- Job: carries a servo motor on its machine and holds the front shaft bearing.
- Datum: mounting face, z = 0, z running back along the shaft.
- Machine: 70 H7 recess, at least 3 deep; four bolts through 6 mm holes on a 90 circle at 45°; 80 mm square face.
- Bearing 6004: 42 outside, from z = 3.5 to 15.5. A flat ring behind it, 59 across, has four M2.5 screws at radius 24.5, at 45°.
- Motor frame: starts at z = 9, bore 75, with a 76.6 seat 1.5 long for an O-ring of 1 mm cord. Four M4 threads on an 82 circle at 30°, 120°, 210° and 300°.
- A rotor rim, 61 to 70 across, turns from z = 14 back.
- The shaft's circlip sweeps 27.6 across ahead of the bearing.
- Loads: 482 N radial and up to 207 N axial at the bearing.
- Splashed outside. 50,000 a year.

Recess, bearing and frame must share one axis, but most of the shape between them is free. At 50,000 a year that suits an A380 die casting with 0.5 mm of stock, turned only on faces and fits.

The die parts at the back of the 8 mm ears, so both halves pull straight. The bearing boss has a wall of about 4 mm, and eight ribs tie it to the rear spigot, so the radial load does not rest on the floor alone. The spigot is 74.97 across and squeezes the O-ring to 0.82 mm.

The boss ends at z = 15.35. The bearing stands 0.15 proud, so the ring behind clamps it and not the casting.

The M4 screws come from the front, in open notches 4.2 deep. Their 4 mm heads lie 0.2 below the mounting face. The passage is 32 wide, which clears the circlip and would take a 20 x 32 oil seal.

CAD program (build123d, mm):

```python
"""Front flange."""

import math
from build123d import *

SQUARE, CORNER_R = 80, 4.5
RELIEF_AT, RELIEF_R, LOBE_R = 25, 10, 3.5
SCREW_R, TIE_ANGLE, COVER_ANGLE = 41, 30, 60
STOCK = 0.5  # machining stock on the castings
PITCH = {2.5: 0.45, 3: 0.5, 4: 0.7}
CLEAR = {2.5: 2.9, 3: 3.4, 4: 4.5}
PILOT_D, PILOT_H, MOUNT_PCD, MOUNT_D = 69.98, 3, 90, 6
EAR_T, FLANGE_L = 8, 9
NOTCH_W, NOTCH_DEPTH = 9, 4.2
SEAL_SEAT_D = 32  # takes a 20 x 32 oil seal in other versions
SPIGOT_D, SPIGOT_BORE, SPIGOT_L = 74.97, 71, 3
FRONT_BEARING, FRONT_BEARING_Z = (20, 27, 42, 12), 3.5  # 6004: bore, inner ring, outside, width
FRONT_SHOULDER_D, FRONT_BOSS_D, FLANGE_FLOOR_Z = 37, 49, 2.5
FRONT_BEARING_END = FRONT_BEARING_Z + FRONT_BEARING[3]
FRONT_BOSS_Z = FRONT_BEARING_END - 0.15  # the outer ring stands proud, so that the retainer clamps it
RETAINER_D = 59
RETAINER_SCREW_R = 24.5
RETAINER_THREAD = 7
UP = (Align.CENTER, Align.CENTER, Align.MIN)
CORNER = (Align.MIN, Align.MIN)


def polar(radius, angle):
    return radius * math.cos(math.radians(angle)), radius * math.sin(math.radians(angle))


def half_section(*corners, rounded=()):
    """A turned outline from (diameter, z) corners; those at the heights in rounded get R1."""
    with BuildSketch(Plane.XZ) as section:
        with BuildLine():
            Polyline(*[(d / 2, z) for d, z in corners], close=True)
        make_face()
        if rounded:
            fillet([v for v in section.vertices() if any(abs(v.Y - z) < 0.001 for z in rounded)], 1)
    return section.sketch


def drill_depth(size, thread):
    """Depth of a tap drill's full diameter under a blind thread."""
    return thread + 3 * PITCH[size]


def drill_point(diameter, angle=140):
    return diameter / 2 / math.tan(math.radians(angle / 2))


def tapped_hole(size, thread, way=1):
    """A blind thread with its tap drill, from z = 0 along +Z or -Z."""
    core, depth = size - PITCH[size], drill_depth(size, thread)
    corners = (0, 0), (size, 0), (size, thread), (core, thread), (core, depth), (0, depth + drill_point(core))
    with BuildPart() as hole:
        revolve(half_section(*[(d, way * z) for d, z in corners]), Axis.Z)
    return hole.part


def body_outline(inset=0, z=0):
    """The square with its corners relieved for the mounting bolts."""
    side = SQUARE - 2 * inset
    with BuildSketch(Plane.XY.offset(z)) as outline:
        Rectangle(side, side)
        with PolarLocations(0, 4), Locations((RELIEF_AT - inset, RELIEF_AT - inset)):
            RectangleRounded(SQUARE, SQUARE, RELIEF_R + inset, align=CORNER, mode=Mode.SUBTRACT)
        fillet([v for v in outline.vertices() if max(abs(v.X), abs(v.Y)) > side / 2 - 0.01], LOBE_R - inset)
    return outline.sketch


PILOT_TURN = [(PILOT_D - 0.8, -PILOT_H), (PILOT_D, 0.4 - PILOT_H), (PILOT_D, 0)]
SPIGOT_TURN = [(SPIGOT_D - 0.6, SPIGOT_L), (SPIGOT_D, SPIGOT_L - 0.5), (SPIGOT_D, 0)]
FRONT_SEAT_TURN = [(FRONT_BEARING[2] + 1, FRONT_BOSS_Z), (FRONT_BEARING[2], FRONT_BOSS_Z - 0.5),
                   (FRONT_BEARING[2], FRONT_BEARING_Z), (FRONT_SHOULDER_D, FRONT_BEARING_Z),
                   (FRONT_SHOULDER_D, FRONT_BEARING_Z - 0.8), (SEAL_SEAT_D, FRONT_BEARING_Z - 0.8),
                   (SEAL_SEAT_D, -PILOT_H - 1)]


def flange_core_pins():
    with BuildPart() as pins:
        with Locations((0, 0, -STOCK)), PolarLocations(MOUNT_PCD / 2, 4, 45):
            Cone(MOUNT_D / 2 - 0.8, MOUNT_D / 2 - 0.3, EAR_T + STOCK, align=UP)
        with Locations((0, 0, FLANGE_FLOOR_Z)), PolarLocations(SCREW_R + 0.2, 4, COVER_ANGLE):  # lobes cored from behind
            Cone(1.9, 2.35, FLANGE_L + STOCK - FLANGE_FLOOR_Z, align=UP)
    return pins.part


def flange_rib():
    """Ties the bearing boss to the spigot; its foot flares into the floor."""
    height = FLANGE_L + 1 - FLANGE_FLOOR_Z
    with BuildPart() as rib:
        with BuildSketch(Plane.YZ.offset(FRONT_BOSS_D / 2 - 1)):
            with BuildLine():
                flank = Line((1.1, height), (1.45, 1))
                TangentArc(flank @ 1, (2.4, -0.05), tangent=flank % 1)
                Polyline((2.4, -0.05), (0, -0.05), (0, height), flank @ 0)
            make_face()
            mirror(about=Plane.YZ)
        extrude(amount=(SPIGOT_BORE - FRONT_BOSS_D) / 2 + 2)
    return rib.part


def front_flange_casting():
    """The die parts at the back of the ears."""
    with BuildPart() as hollow:
        with BuildSketch(Plane.XY.offset(FRONT_BOSS_Z + STOCK)):
            Circle(SPIGOT_BORE / 2)
        extrude(amount=FLANGE_FLOOR_Z - FRONT_BOSS_Z - STOCK, taper=3)
        with BuildSketch(Plane.XY.offset(FLANGE_FLOOR_Z)) as boss:
            Circle(FRONT_BOSS_D / 2 + 0.6)
            with PolarLocations(RETAINER_SCREW_R, 4, 45):  # lugs for the retainer's screws
                Circle(3.3)
            fillet([v for v in boss.vertices() if abs(v.Y) > 1], 2)
        extrude(amount=FRONT_BOSS_Z, taper=2, mode=Mode.SUBTRACT)
        fillet(hollow.edges().group_by(Axis.Z)[0], 1.5)
        with Locations((0, 0, FLANGE_FLOOR_Z)), PolarLocations(0, 8):
            add(flange_rib(), mode=Mode.SUBTRACT)
    with BuildPart() as casting:
        with BuildSketch(Plane.XY.offset(EAR_T)):
            RectangleRounded(SQUARE, SQUARE, CORNER_R)
        extrude(amount=-EAR_T - STOCK, taper=1.5)
        extrude(body_outline(z=EAR_T), amount=FLANGE_L - EAR_T + STOCK, taper=2)
        with BuildSketch(Plane.XY.offset(-STOCK)):
            Circle(PILOT_D / 2 + STOCK + 0.1)
        extrude(amount=-PILOT_H, taper=3)
        with BuildSketch(Plane.XY.offset(FLANGE_L + STOCK)):
            Circle(SPIGOT_D / 2 + STOCK + 0.1)
        extrude(amount=SPIGOT_L, taper=3)
        Cylinder(RETAINER_D / 2, FRONT_BOSS_Z + STOCK, align=UP)
        add(hollow.part, mode=Mode.SUBTRACT)
        seat, floor = FRONT_BEARING[2] - 2 * STOCK, FRONT_BEARING_Z + STOCK
        revolve(half_section((0, FRONT_BOSS_Z + STOCK), (seat + 0.3, FRONT_BOSS_Z + STOCK), (seat - 0.6, floor),
                             (SEAL_SEAT_D - 0.8, floor), (SEAL_SEAT_D - 1.5, -PILOT_H - STOCK), (0, -PILOT_H - STOCK),
                             rounded=[floor]), Axis.Z, mode=Mode.SUBTRACT)
        x, y = polar(SCREW_R, TIE_ANGLE)
        with BuildSketch(Plane.XY.offset(-STOCK)):
            with PolarLocations(0, 4), Locations((x + 5, y)):
                SlotCenterToCenter(10, NOTCH_W)
        extrude(amount=NOTCH_DEPTH + STOCK, taper=3, mode=Mode.SUBTRACT)
        add(flange_core_pins(), mode=Mode.SUBTRACT)
        roots = [*bore_edges(casting, PILOT_D + 2 * STOCK + 0.2), *bore_edges(casting, SPIGOT_D + 2 * STOCK + 0.2)]
        fillet(roots, 0.6)
    return casting.part


def bore_edges(part, diameter):
    return [e for e in part.edges().filter_by(GeomType.CIRCLE) if abs(e.radius - diameter / 2) < 0.01]


past = 2 * SQUARE
with BuildPart() as flange:
    add(front_flange_casting())
    revolve(half_section((0, -PILOT_H), *PILOT_TURN, (past, 0), (past, -9), (0, -9)), Axis.Z, mode=Mode.SUBTRACT)
    revolve(half_section((0, FRONT_BOSS_Z), (60, FRONT_BOSS_Z), (60, FLANGE_L + SPIGOT_L),
                         *[(d, FLANGE_L + z) for d, z in SPIGOT_TURN], (past, FLANGE_L), (past, 30), (0, 30)),
            Axis.Z, mode=Mode.SUBTRACT)
    revolve(half_section((0, FRONT_BOSS_Z), *FRONT_SEAT_TURN, (0, -PILOT_H - 1)), Axis.Z, mode=Mode.SUBTRACT)
    with Locations((0, 0, FRONT_BOSS_Z)), PolarLocations(RETAINER_SCREW_R, 4, 45):
        add(tapped_hole(2.5, RETAINER_THREAD, -1), mode=Mode.SUBTRACT)
    with PolarLocations(MOUNT_PCD / 2, 4, 45):
        Hole(MOUNT_D / 2)
    with PolarLocations(SCREW_R, 4, TIE_ANGLE):
        Hole(CLEAR[4] / 2)

result = flange.part
```
